Two walls of a wafer cassette stand 87.2 mm apart on a tool's stage, and this piece ties them together at the bottom and locates the cassette from front to back. Measured from the front face (y) and the stage (z), each wall offers 3.4 mm holes at y 24, 51.5 and 80, z 7, whose M3 screws reach 5.4 mm past its face, and mortises 10 × 3 mm, 2.4 deep, at y 39 and 65, z 6.5; the stage needs a crossbar 5.97 to 6.35 wide, centred at y 53.98 within 0.25, its underside between z 0 and 1.57. A 2 mm robot blade passes under the first wafer, whose underside is at z 13.5, a sideways push puts 3.3 N m into each joint, the cassette is baked at 200 °C and washed, so water must run off, and 300 pieces are needed a year.

The joint edges and the crossbar must agree closely, so the piece is milled from 6061-T6 and hard anodised, with both crossbar flanks cut from one zero. The edges are 6 mm thick to leave 1.5 mm on either side of the M3 threads. Between them the web drops to 4 mm, which puts it 5.5 mm below the first wafer and gives the blade room.

Two windows drain the web. They are 10 mm wide, where surface tension can hold up only about 1.5 mm of water against the web's 4 mm, so they run empty. They lie 14 mm apart, on either side of the crossbar, so that the strip between them sheds water over their rims and needs no holes. Holes midway between them would overlap the crossbar: drilled through at 5 mm they would cut its front flank, and ending blind over 2 mm weeps they would not empty. Surface tension can hold up about 15 mm of water in a 2 mm bore, and pocket and weep would be only 6.7 mm deep, so each could keep about 0.07 ml. Not all the water runs off the web while it is level: surface tension can hold a layer a few millimetres deep at its rims. It must be blown off after each wash, before the bake. Where the rails' fillets begin, the push leaves 2.5 N m on 64 × 4 mm of web and the crossbar under it. Together they have about 526 mm⁴, and the bar's underside, 4.5 mm from the neutral axis, sees 22 MPa. At the ends of the windows, with 1.9 N m on 44 × 4 mm of web and the crossbar, it sees 20 MPa.

Tenons take up the screws' clearance and fix level and crossbar place. They sit 0.5 mm below the screws, and the middle screw is off centre, so the base fits only one way round. The bar is 6.15 mm wide, with its underside 1.3 mm above the stage.

The part in build123d (millimetres):

```python
"""H-bar base. Origin: midway between the walls, at y 52 from the front face and z 7 from the stage; the front is at -y."""

from build123d import *

GAP = 87.2  # between the walls; the width of the base over its shoulders
EDGE_BREAK = 0.3  # most edges that are broken or polished off are drawn sharp
BASE_L = 64
BASE_T = 6
BASE_Y = 52
RAIL_W, RAIL_H = 8, 2
WINDOW_L, WINDOW_W, WINDOW_R, WINDOW_PITCH = 49, 10, 2.2, 24  # either side of the crossbar, to drain the web
BASE_SCREWS = [-28, -0.5, 28]  # the middle one is offset so that the base can't go in back to front
BAR_W, BAR_H, BAR_FROM_FRONT = 6.15, 2.7, 53.98  # crossbar of SEMI E1 width and place, 1.3 over the stage
BAR_Y = BAR_FROM_FRONT - BASE_Y
MORTISE_L = 10
MORTISE_W = 3
TENON_H = 2
TENON_PLAY = 0.16  # 0.08 once both are coated
TENON_L, TENON_W = MORTISE_L - TENON_PLAY, MORTISE_W - TENON_PLAY
TENON_Z = -0.5  # under the row of screws, so that the base can't go in upside down
BASE_TENONS = [-13, 13]
SCREW_D = 3
SCREW_PITCH = 0.5
CORE_D = SCREW_D - SCREW_PITCH  # drill points and the chamfers of tapped holes are not drawn
FRAME_THREAD = 7
FRAME_DRILL = 7.8


def edge_places(ys):
    """Mouths of the tapped holes in both joint edges of the base."""
    return [Plane((hand * GAP / 2, y, 0), z_dir=(hand, 0, 0)) for hand in (-1, 1) for y in ys]


def tenons(ys):
    with BuildPart() as row:
        with BuildSketch(Plane.YZ.offset(GAP / 2)):
            with Locations(*[(y, TENON_Z) for y in ys]):
                SlotOverall(TENON_L, TENON_W)
        extrude(amount=TENON_H)
        mirror(about=Plane.YZ)
    return row.part


with BuildPart() as base:
    # web between two raised rails
    with BuildSketch(Plane.XZ):
        Rectangle(GAP, BASE_T)
        with Locations((0, BASE_T - RAIL_H)):
            RectangleRounded(GAP - 2 * RAIL_W, BASE_T, RAIL_H, mode=Mode.SUBTRACT)
    extrude(amount=BASE_L / 2, both=True)
    # crossbar
    with Locations((0, BAR_Y, -(BASE_T + BAR_H) / 2)):
        Box(GAP, BAR_W, BAR_H)
    chamfer(base.edges().filter_by(Axis.X).group_by(Axis.Z)[0], EDGE_BREAK)
    # windows
    with BuildSketch():
        with GridLocations(0, WINDOW_PITCH, 1, 2):
            RectangleRounded(WINDOW_L, WINDOW_W, WINDOW_R)
    extrude(amount=BASE_T, both=True, mode=Mode.SUBTRACT)
    # joint edges
    add(tenons(BASE_TENONS))
    with Locations(*edge_places(BASE_SCREWS)):
        Hole(CORE_D / 2, FRAME_DRILL)
        Hole(SCREW_D / 2, FRAME_THREAD)

result = base.part
```
